A stainless dust band, 40 wide and 0.1 thick, is stretched along a factory slide and has to be held at both ends, 10,000 ends a year. It only sees the drag of the plastic guides that run along it, a few newtons in either direction. The band is changed in service with a screwdriver, and has no holes.

It lies on a flat machined aluminium seat with two M3 threads 44 mm apart, placed evenly about the band's centre line and 6.5 mm from the seat's inner edge. At one end the seat is the floor of a pocket, 61 wide and 11.5 deep from that edge, with 5 mm corner radii. The moving table's cover can come 1.5 mm past the inner edge. Screws are M3 × 6 pan heads; the seat is 4.3 mm thick.

A flat strip across the band, pulled down at both ends, is all that's needed. It is blanked from 1.2 mm stainless 304, which won't rust against the stainless band, and tumbled to take the burrs off.

At 55 × 7.5 mm it fits the pocket, corners included, and starts 2.75 mm from the inner edge, so the table's cover stops 1.25 mm short of it. The 3.4 mm holes sit on the given 44 mm pitch. That puts the screws just outside the 40 mm band, which therefore needs no holes and can be pulled straight before clamping.

Beside each hole 2 mm of metal remains, more than the thickness, so it pierces cleanly. After the clamp, the M3 × 6 screws still fill the whole 4.3 mm of thread.

CAD program (CadQuery, mm):

```python
"""Band clamp."""

import cadquery as cq

CLEAR = {3: 3.4, 4: 4.5, 5: 5.5, 6: 6.6}  # ISO 273 clearance holes

CLAMP_L = 55
CLAMP_W = 7.5
CLAMP_T = 1.2
CLAMP_PITCH = 44
CLAMP_HOLES = [(0, -CLAMP_PITCH / 2), (0, CLAMP_PITCH / 2)]

result = (
    cq.Workplane("XY")
    .rect(CLAMP_W, CLAMP_L)
    .extrude(CLAMP_T)
    .edges("|Z")
    .fillet(1)
    .cut(
        cq.Workplane("XY")
        .pushPoints(CLAMP_HOLES)
        .circle(CLEAR[3] / 2)
        .extrude(CLAMP_T)
    )
)
```
